Job: hold a drone's pusher motor on the end of its tail tube, so that it can be taken off again.
- Tube: 35 outside, 1 wall, with a 4.1 cross hole 21 from its end. The hole takes an M4 bolt 50 long.
- Motor: 88 diameter, four M4 threads on a 52 circle, screwed from the tube's side with heads of 7 diameter.
- Three motor leads, 6 thick, leave the motor's face on the same 52 circle, midway between two screws and 20° to either side of that. They run forward past the tube.
- The body ends 5 mm ahead of the motor's face, with a 64 opening round the tube. A 14 hole in each of its sides, in line with the tube's cross hole, lets a driver reach the bolt.
- Thrust 125 N toward the tube; torque 7 N m at peak; motor and propeller weigh 1 kg.
- Rain and vibration.
- 30 a year.

Thrust pushes the motor onto the tube, so I let the tube's end land on a shoulder and ask the bolt only for torque and grip. It is turned from 6061 bar in one piece, a 70 x 4 disc with a 30 mm sleeve, and anodised black.

The sleeve's bore is 35.04, a sliding fit. Two slits, 6 wide and 26 deep, split it into halves, and the cross bolt draws these shut on the tube, so nothing rattles. At peak, 7 N m over 35 mm is 200 N on each tube wall, or 50 N/mm² under a 4 mm bolt.

The sleeve is 41 outside. That leaves 3 mm of wall and 2 mm to the motor screws' heads. The screws have 4.5 holes on the 52 circle. Three 7 mm holes pass the leads, with over 5 mm of metal to the nearest screw hole. A 25 mm bore lightens the disc inside the shoulder.

The part in FreeCAD (millimetres):

```python
"""Pusher flange."""

import math
import FreeCAD as App
import Part
from FreeCAD import Vector


def sin(degrees):
    return math.sin(math.radians(degrees))


def cos(degrees):
    return math.cos(math.radians(degrees))


ARM_D = 35
PUSH_MOTOR = (88, 56, 52)
FLANGE_D = 70
FLANGE_T = 4
FLANGE_SLEEVE = 30
FLANGE_SLEEVE_D = 41
FLANGE_BOLT = 21
FLANGE_BORE, FLANGE_SLIT = ARM_D + 0.04, (6, 26)  # the cross bolt draws the slit sleeve shut on the boom
FLANGE_LEAD_D, FLANGE_LEAD_ANGLES, CROSS_HOLE = 7, (250, 270, 290), 4.1
CLEAR = {2.2: 2.4, 2.5: 2.7, 2.9: 3.2, 3: 3.4, 4: 4.5, 5: 5.5}


def rod(d, a, b):
    way = Vector(b) - Vector(a)
    return Part.makeCylinder(d / 2, way.Length, Vector(a), way)


def circle_of(d, count=4, start=45):
    return [(d / 2 * cos(start + 360 * k / count), d / 2 * sin(start + 360 * k / count)) for k in range(count)]


def half_section(outside, bore):
    """What is revolved about Z: outside and bore as (diameter, z), both rising."""
    points = [Vector(d / 2, 0, z) for d, z in outside + bore[::-1]]
    return Part.Face(Part.makePolygon(points + points[:1]))


FLANGE_TOP = FLANGE_T + FLANGE_SLEEVE
FLANGE_OUTSIDE = [(FLANGE_D - 1, 0), (FLANGE_D, 0.5), (FLANGE_D, FLANGE_T), (FLANGE_SLEEVE_D, FLANGE_T), (FLANGE_SLEEVE_D, FLANGE_TOP - 0.5), (FLANGE_SLEEVE_D - 1, FLANGE_TOP)]
FLANGE_INSIDE = [(25, 0), (25, FLANGE_T), (FLANGE_BORE, FLANGE_T), (FLANGE_BORE, FLANGE_TOP - 1), (FLANGE_BORE + 2, FLANGE_TOP)]
FLANGE_LEADS = [(PUSH_MOTOR[2] / 2 * cos(a), PUSH_MOTOR[2] / 2 * sin(a)) for a in FLANGE_LEAD_ANGLES]

flange = half_section(FLANGE_OUTSIDE, FLANGE_INSIDE).revolve(Vector(0, 0, 0), Vector(0, 0, 1), 360)
cuts = [rod(CLEAR[4], (x, y, -1), (x, y, FLANGE_T + 1)) for x, y in circle_of(PUSH_MOTOR[2])]
cuts += [rod(FLANGE_LEAD_D, (x, y, -1), (x, y, FLANGE_T + 1)) for x, y in FLANGE_LEADS]
for cut in cuts:
    flange = flange.cut(cut)
slit = Part.makeBox(FLANGE_SLIT[0], FLANGE_D, FLANGE_SLIT[1], Vector(-FLANGE_SLIT[0] / 2, -FLANGE_D / 2, FLANGE_TOP - FLANGE_SLIT[1]))
flange = flange.cut(slit)
flange = flange.cut(rod(CROSS_HOLE, (-FLANGE_D, 0, FLANGE_T + FLANGE_BOLT), (FLANGE_D, 0, FLANGE_T + FLANGE_BOLT)))

result = flange.removeSplitter()
Part.show(result)
```
